The first bone of a ratcheting prosthetic finger runs from knuckle to middle joint and carries the pawl that locks the finger. From the knuckle axis, with x to the middle joint and y to the back of the hand, it meets a fixed base 11.2 mm wide on a 3 mm pin at (0, 0), with a spring 10.2 mm in diameter and 7.4 mm long inside the base, whose 0.8 mm leg presses this link toward the back of the hand, 3.3 mm from the middle on the +z side; a pawl 5.1 mm wide on a 3 mm pin at (16.2, 5.9), pressed from the knuckle side by an M4 ball plunger; a middle link with cheeks 5.6 mm apart on a 3 mm pin at (40, 0); and a 2 mm thick coupler on a 2.5 mm pin at (39.6, −5.8). A 5 mm wide toothed link passes through it from palm to back, at 31° when straight; the link swings 90°, may be 20 mm wide, takes 5.5 kN at the pawl pin at worst and 5 kg at the fingertip daily, and 400 a year are needed.

The neighbours set three widths: a fork over the base, a waist at the pawl and a lug inside the middle link. They are 15, 10 and 5.4 mm. The fork leaves 0.1 mm a side at the base.

It is milled from aluminium 7075-T6, from both sides and then through from back and palm. At the pawl pin each cheek is 2.35 mm thick and bears over 2.05 mm: 5,500 / (2 × 2.05 × 3) = 447 MPa, against a yield of 503. Nearly all of this force leaves through the knuckle pin, where each cheek is 1.8 mm thick and bears over 1.5 mm: up to 5,500 / (2 × 1.5 × 3) = 611 MPa. That is over the tensile yield, but in bearing round a pin 7075-T6 yields only at about 700, so the fork holds with little to spare. Daily load works the neck hardest, so its hollow has a wide R7.

A bridge joins the fork's cheeks over the spring and holds the plunger in 4.9 mm of M4 thread. The toothed link passes through a 5.3 mm window and rests on a 31° ramp, which stops the finger straight. A step under the bridge meets the base at 90°. The coupler has a 2.2 mm slot. Knuckle, pawl and coupler pins are pressed in; the middle pin runs.

CAD program (build123d, mm):

```python
"""Main link. The origin lies on the knuckle axis; x runs along the plunger, 5.5° toward the palm from the line to the middle joint."""

import math
from build123d import *

KNUCKLE, RACK_FOOT, RACK_HEAD, MIDDLE = (0, 0), (-2.4, -8), (29.7, 4.2), (40, 0)
COUPLER_FOOT = (39.6, -5.8)
PAWL_PIN = (16.2, 5.9)
KNUCKLE_RANGE = 90
PIN, SMALL_PIN = 3, 2.5  # m6 dowels, 0.002 to 0.008 over size; a shouldered punch sets their depth
PRESS, RUN, LEAD_IN = -0.02, 0.04, 0.3
BASE_KNUCKLE_R = 3.7
BASE_RACK_R = 3.8
SPRING_ROOM = 3.9
RACK_ROOM = 2.65
FORK_W, WAIST_W, LUG_W, MAIN_EDGE = 7.5, 5, 2.7, 0.6
MAIN_OUTLINE = [(KNUCKLE, 3.6), ((10.8, -30.9), -29), ((29.6, 9.2), 15), (COUPLER_FOOT, 2.3), (MIDDLE, 2.9), ((34.5, 3.9), -3.6),
                ((30.2, 8.3), -7), ((14.4, 1.3), 8), ((15.6, -21.6), 30)]  # its back, and the depth of its neck
FORK_LEAN, FORK_TAPER, LUG_LEAN, LUG_TAPER, CREASE_R = 14, (8.4, 16), -50, (16.9, 22), 4
BRIDGE_LEAN, BRIDGE_X, BRIDGE_UNDER, BRIDGE_TOP = -5.5, (3.5, 8.4), 4.4, 6.2
FORK_ROOM, FORK_ROOM_TAPER, FOOT_ROOM, PAWL_ROOM_TAPER, WINDOW_END = 5.7, (7.8, 16.5), (12, 5.15), (7.8, 12.8), 22
LEDGE, STOP_X = 3.5, 8  # the step in the ledge stops the finger at full bend
BOSS_W, BOSS_H = 2.9, 2.8
RAMP_ANGLE, RAMP_START = 31, 13  # the rack link lies on this ramp when the finger is straight
COUPLER_R = 2.2
COUPLER_SLOT = 2.2
COUPLER_GAP = 0.3
RACK_HEAD_R = 2.7
PLUNGER = 4
WIRE = 0.8
COIL_R = 4.7
COIL_PITCH = 0.82
COIL_TURNS = 8
LEG_GROOVE = 2.2  # the long leg lies in a groove under the main link's bridge


def polar(centre, radius, angle):
    return centre[0] + radius * math.cos(math.radians(angle)), centre[1] + radius * math.sin(math.radians(angle))


def bearing(a, b):
    return math.degrees(math.atan2(b[1] - a[1], b[0] - a[0]))


def frame_at(origin, angle=0):
    return Pos(*origin) * Rot(0, 0, angle)


def local(frame, point):
    return tuple((frame.inverse() * Pos(*point)).position)[:2]


AT_MAIN = frame_at(KNUCKLE, BRIDGE_LEAN)
AT_RAMP = frame_at(polar(RACK_HEAD, RACK_HEAD_R, RAMP_ANGLE - 90), RAMP_ANGLE)
FAR = 60


def outline(circles):
    """A face bounded by tangent lines and arcs round the circles."""
    ways = [bearing(a, b) - 90 + math.degrees(math.asin((ra - rb) / math.dist(a, b))) for (a, ra), (b, rb) in zip(circles, circles[1:] + circles[:1])]
    edges = []
    for k, (centre, r) in enumerate(circles):
        before, after, (following, next_r) = ways[k - 1], ways[k], circles[(k + 1) % len(circles)]
        turn = (after - before) % 360 if r > 0 else -((before - after) % 360)
        if r:
            edges.append(Edge.make_three_point_arc(*(polar(centre, r, before + turn * f) for f in (0, 0.5, 1))))
        edges.append(Edge.make_line(polar(centre, r, after), polar(following, next_r, after)))
    return Face(Wire(edges))


def rounded(corners):
    """A face with the corners (x, y, radius)."""
    circles = []
    for k, (x, y, r) in enumerate(corners):
        way = bearing(corners[k - 1], (x, y))
        turn = (bearing((x, y), corners[(k + 1) % len(corners)]) - way + 180) % 360 - 180
        r = math.copysign(r, turn)
        circles.append((polar((x, y), r / math.cos(math.radians(turn / 2)), way + turn / 2 + 90), r))
    return outline(circles)


def symmetric(corners):
    """A face from one half of it: corners (x, half width, radius) from back to front."""
    return rounded([(x, -w, r) for x, w, r in corners] + corners[::-1])


def side_plane(piece):
    """The finger's side plane, in a piece's own axes."""
    return Plane(piece.inverse())


def plan_plane(frame=Location(), y=0):
    """The plane of x and z of a frame at height y; its normal points to the palm."""
    return Plane(frame * Pos(0, y) * Plane.XZ.location)


def rims(part, beyond):
    """The edges between a link's outline and its two outer sides."""
    sides = [f for f in part.faces() if abs(f.normal_at().Z) > 0.5 and abs(f.center().Z) > beyond]
    edges = [e for f in sides for e in f.edges()]
    return [e for e in edges if sum(e.is_same(other) for other in edges) == 1]


def pin_hole(d, w):
    """A reamed hole through a link of half width w, with a lead-in on both sides."""
    r, out = d / 2, d / 2 + LEAD_IN + 0.2
    points = [(0, -w - 0.2), (out, -w - 0.2), (r, LEAD_IN - w), (r, w - LEAD_IN), (out, w + 0.2), (0, w + 0.2)]
    return Solid.revolve(Face(Wire.make_polygon([(x, 0, z) for x, z in points])), 360, Axis.Z)


MAIN_HOLES = [(KNUCKLE, PIN + PRESS, FORK_W), (PAWL_PIN, PIN + PRESS, WAIST_W), (MIDDLE, PIN + RUN, LUG_W), (COUPLER_FOOT, SMALL_PIN + PRESS, LUG_W)]
PLUNGER_Y = local(AT_MAIN, PAWL_PIN)[1]
BASE_FACING = math.radians(bearing(RACK_FOOT, KNUCKLE) - 90 + math.degrees(math.asin((BASE_RACK_R - BASE_KNUCKLE_R) / math.dist(RACK_FOOT, KNUCKLE))) + KNUCKLE_RANGE - BRIDGE_LEAN)
STOP_Y = (BASE_KNUCKLE_R - STOP_X * math.cos(BASE_FACING)) / math.sin(BASE_FACING)
UNDER_BRIDGE = [(LEDGE, 0, FORK_ROOM, STOP_X), (BRIDGE_UNDER, 0, SPRING_ROOM, BRIDGE_X[1] + 2),
                (COIL_R + WIRE / 2, COIL_PITCH * COIL_TURNS / 2, LEG_GROOVE / 2, BRIDGE_X[1] + 2)]


def fork_room(taper, *between):
    return symmetric([(-10, FORK_ROOM, 0), (taper[0], FORK_ROOM, 3), *((*corner, 3) for corner in between), (taper[1], RACK_ROOM, 3), (WINDOW_END, RACK_ROOM, 1.6)])


def ramp_room():
    return symmetric([(-RAMP_START, RACK_ROOM, 1.6), (4, RACK_ROOM, 1.6)])


def coupler_slot():
    return symmetric([(-COUPLER_R - COUPLER_GAP - COUPLER_SLOT / 2, COUPLER_SLOT / 2, 1.05), (10, COUPLER_SLOT / 2, 1.05)])


def main_blank():
    with BuildPart() as blank:
        with BuildSketch(side_plane(AT_MAIN)):
            add(outline(MAIN_OUTLINE))
        extrude(amount=FORK_W + 1, both=True)
        for lean, (start, end), wide, narrow in ((FORK_LEAN, FORK_TAPER, FORK_W, WAIST_W), (LUG_LEAN, LUG_TAPER, WAIST_W, LUG_W)):
            slope = (wide - narrow) / (end - start)
            back = [(-FAR, wide, 0), (start, wide, CREASE_R)] if wide == FORK_W else [(-FAR, FORK_W + 1, 0), (end - (FORK_W + 1 - narrow) / slope, FORK_W + 1, 0)]
            with BuildSketch(plan_plane(Rot(0, 0, lean - BRIDGE_LEAN))):
                add(symmetric(back + [(end, narrow, CREASE_R), (FAR, narrow, 0)]))
            extrude(amount=FAR, both=True, mode=Mode.INTERSECT)
        fillet([e for e in blank.edges().filter_by(GeomType.LINE) if abs(abs(e.center().Z) - WAIST_W) < 1e-4 and
                abs(local(Rot(0, 0, LUG_LEAN - BRIDGE_LEAN), e.center())[0] - LUG_TAPER[0]) < 1e-3], CREASE_R)
        fillet(rims(blank.part, 2), MAIN_EDGE)
    return blank.part


with BuildPart() as link:
    add(main_blank())
    # from the palm side: the room for the base, its stop, and the room for the spring and its leg
    with BuildSketch(plan_plane(y=STOP_Y)):
        add(fork_room(FORK_ROOM_TAPER, FOOT_ROOM))
    extrude(amount=20, mode=Mode.SUBTRACT)
    for y, z, w, end in UNDER_BRIDGE:
        with BuildSketch(plan_plane(y=y)):
            with Locations((0, z)):
                add(symmetric([(-10, w, 0), (end, w, 1.05)]))
        extrude(amount=20, mode=Mode.SUBTRACT)
    # from the back: the fork, less the bridge and the plunger's boss
    with BuildSketch(plan_plane()):
        add(symmetric([(-10, FORK_ROOM, 0), (BRIDGE_X[0], FORK_ROOM, 1.1)]))
        mouth = FORK_ROOM + (RACK_ROOM - FORK_ROOM) * (BRIDGE_X[1] - PAWL_ROOM_TAPER[0]) / (PAWL_ROOM_TAPER[1] - PAWL_ROOM_TAPER[0])
        add(symmetric([(BRIDGE_X[1], mouth, 1.1), (PAWL_ROOM_TAPER[1], RACK_ROOM, 3), (WINDOW_END, RACK_ROOM, 1.6)]))
    extrude(amount=20, both=True, mode=Mode.SUBTRACT)
    with BuildSketch(plan_plane(y=BRIDGE_TOP)):
        add(fork_room(PAWL_ROOM_TAPER))
    extrude(amount=-20, mode=Mode.SUBTRACT)
    with BuildSketch(Plane.YZ.offset(BRIDGE_X[0])):
        add(symmetric([(BRIDGE_TOP, BOSS_W, 0), (PLUNGER_Y + BOSS_H, BOSS_W, 1.5)]))
    extrude(amount=BRIDGE_X[1] - BRIDGE_X[0])
    with BuildSketch(Plane.YZ):
        with Locations((PLUNGER_Y, 0)):
            Circle(PLUNGER / 2)
    extrude(amount=BRIDGE_X[1] + 1, mode=Mode.SUBTRACT)
    with BuildSketch(plan_plane(AT_MAIN.inverse() * AT_RAMP)):
        add(ramp_room())
    extrude(amount=-10, mode=Mode.SUBTRACT)
    with BuildSketch(plan_plane(AT_MAIN.inverse() * frame_at(COUPLER_FOOT, RAMP_ANGLE), COUPLER_R + COUPLER_GAP)):
        add(coupler_slot())
    extrude(amount=10, mode=Mode.SUBTRACT)
    for at, d, w in MAIN_HOLES:
        with Locations(local(AT_MAIN, at)):
            add(pin_hole(d, w), mode=Mode.SUBTRACT)

result = link.part
```
